- Closes the back pack of a toy robot over its lithium cell and carries the loudspeaker. A child must not get it open without a tool.
- Datum: the speaker's axis at the pack's rim plane; x sideways, z up, depth outward.
- Rim corners (x, z; radius): (±26, −29.5; 9), (±35.5, −19; 9), (±34, 12; 20), (±28, 28.6; 12).
- Pack: two bosses, 5 mm across, end in the rim plane at (±27, −0.2), with 1.8 mm pilots 11 mm deep.
- Speaker: 28 mm across, edge 1.1 mm thick, front face 3.4 mm outward of the rim. Foam behind it pushes outward.
- Speaker clamp: 2.5 mm holes at (±18.5, 0); its outer face lies 0.5 mm inward of the rim plane.
- Screws: 2.3 mm tapping, heads 4.4 mm across and 1.9 mm high; 8 mm long for the lid, 6 mm for the clamp, which is 1.4 mm thick there.
- Indoor use; 200,000 a year.

The lid needs a tool-only closure, a firm speaker seat and a way out for the sound. One ABS moulding gives all three, with 1.6 mm walls and sides drafted 4°.

It is 6 mm deep. That leaves 1 mm of air between the speaker's front and the inside of the grille. The speaker sits in a 28.2 mm collar, 1.2 mm deep, so the clamp only has to press and not to centre it. The clamp's two bosses stand 0.5 mm beyond the rim to meet it.

The grille has 22 holes of 3 mm, 155 mm² in all, about a third of the 24 mm opening behind it.

Each lid screw lies in a 5 mm well, with its head sunk out of reach of fingers. The well's inner end is a socket 1 mm deep that slips over the pack's boss. The bosses locate the lid, and the screws only hold it down.

CAD program (CadQuery, mm):

```python
"""Pack lid. x sideways, y outward, z up; the speaker's axis meets the pack's rim plane at (0, 30, 185)."""

import math
import cadquery as cq

WALL = 1.6
PILOT_D = 1.8
CLEAR_D = 2.5
BOSS_D = 5
WELL_D = 5
TUBE_D = 7.2
PACK_Y = 30
LID_Y = 36
PACK = [(26, 155.5, 9), (35.5, 166, 9), (34, 197, 20), (28, 213.6, 12)]
LID_SCREWS = [(27, 184.8), (-27, 184.8)]
SPEAKER_D = 28
SPEAKER_Z = 185
SPEAKER_Y = 33.4
CLAMP_Y = 29.5
CLAMP_X = 18.5
Y = cq.Vector(0, 1, 0)
REAR = cq.Plane(origin=(0, 0, 0), xDir=(-1, 0, 0), normal=(0, 1, 0))  # (-x, z) rising backward


def tan(degrees):
    return math.tan(math.radians(degrees))


def polar(r, degrees, about=(0, 0)):
    return about[0] + r * math.cos(math.radians(degrees)), about[1] + r * math.sin(math.radians(degrees))


def outline(y, inset=0.0):
    """The pack's rounded outline at height y, each side moved inward by inset."""
    corners = PACK + [(-x, z, r) for x, z, r in reversed(PACK)]
    points = [cq.Vector(x, y, z) for x, z, _ in corners]
    bends = []
    for k, (_, _, r) in enumerate(corners):
        # outward normals of the sides before and after the corner
        a = Y.cross((points[k] - points[k - 1]).normalized())
        b = Y.cross((points[(k + 1) % len(points)] - points[k]).normalized())
        centre = points[k] - (a + b) * (r / (1 + a.dot(b)))
        bends.append([centre + n * (r - inset) for n in (a, (a + b).normalized(), b)])
    edges = []
    for bend, following in zip(bends, bends[1:] + bends[:1]):
        edges.append(cq.Edge.makeThreePointArc(*bend))
        edges.append(cq.Edge.makeLine(bend[2], following[0]))
    return cq.Wire.assembleEdges(edges)


def lid_skin(wall=0.0):
    """The lid's outside, or its cavity for a given wall, with the far edge rounded."""
    heights = (PACK_Y - (1 if wall else 0), LID_Y - wall)
    wires = [outline(y, wall + (y - PACK_Y) * tan(4)) for y in heights]
    return cq.Workplane(obj=cq.Solid.makeLoft(wires, True)).faces(">Y").edges().fillet(4.4 - wall)


def turned(profile, at):
    """A profile of corners (radius, y), revolved about the y direction through (x, z)."""
    return (
        cq.Workplane("XY")
        .polyline(profile)
        .close()
        .revolve(360, (0, 0, 0), (0, 1, 0))
        .translate((at[0], 0, at[1]))
    )


def post(at, y0, d):
    """A round boss, d across at y0, widening until it ends inside the lid's wall."""
    y1 = LID_Y - 1
    return turned([(0, y0), (d / 2, y0), (d / 2 + (y1 - y0) * tan(0.5), y1), (0, y1)], at)


def pilot(at, seat, depth):
    """The hole that a screw cuts into, with a lead-in."""
    r = PILOT_D / 2 + 0.03
    return turned([(0, seat - 0.5), (r + 0.32, seat - 0.5), (r, seat + 0.4), (r - depth * tan(0.55), seat + depth), (0, seat + depth)], at)


def well(at, seat, socket=1):
    """The hole in a screw's tube: socket, clearance for the shank, and the driver's way."""
    return turned(
        [
            (0, seat - socket - 0.5),
            (BOSS_D / 2 + 0.1, seat - socket - 0.5),
            (BOSS_D / 2 + 0.06, seat),
            (CLEAR_D / 2, seat),
            (CLEAR_D / 2, seat + WALL),
            (WELL_D / 2, seat + WALL),
            (WELL_D / 2 + 0.5, seat + 50),
            (0, seat + 50),
        ],
        at,
    )


CLAMP_SCREWS = [(CLAMP_X, SPEAKER_Z), (-CLAMP_X, SPEAKER_Z)]
GRILLE = [(0, SPEAKER_Z)] + [polar(r, 360 * k / count, (0, SPEAKER_Z)) for r, count in ((5.2, 7), (9.9, 14)) for k in range(count)]

r = SPEAKER_D / 2
speaker_ring = turned(
    [
        (r - 2, SPEAKER_Y),
        (r + 0.1, SPEAKER_Y),
        (r + 0.15, SPEAKER_Y - 1.2),
        (r + 1.2, SPEAKER_Y - 1.2),
        (r + 1.3, LID_Y),
        (r - 2.1, LID_Y),
    ],
    (0, SPEAKER_Z),
)

lid = lid_skin().cut(lid_skin(WALL)).union(speaker_ring)
for at in LID_SCREWS:
    lid = lid.union(post(at, PACK_Y - 1, TUBE_D)).cut(well(at, PACK_Y))
for at in CLAMP_SCREWS:
    lid = lid.union(post(at, CLAMP_Y, BOSS_D)).cut(pilot(at, CLAMP_Y, 5.2))
lid = lid.cut(cq.Workplane(REAR).workplane(offset=LID_Y - 2).pushPoints(GRILLE).circle(3 / 2).extrude(3))

result = lid
```
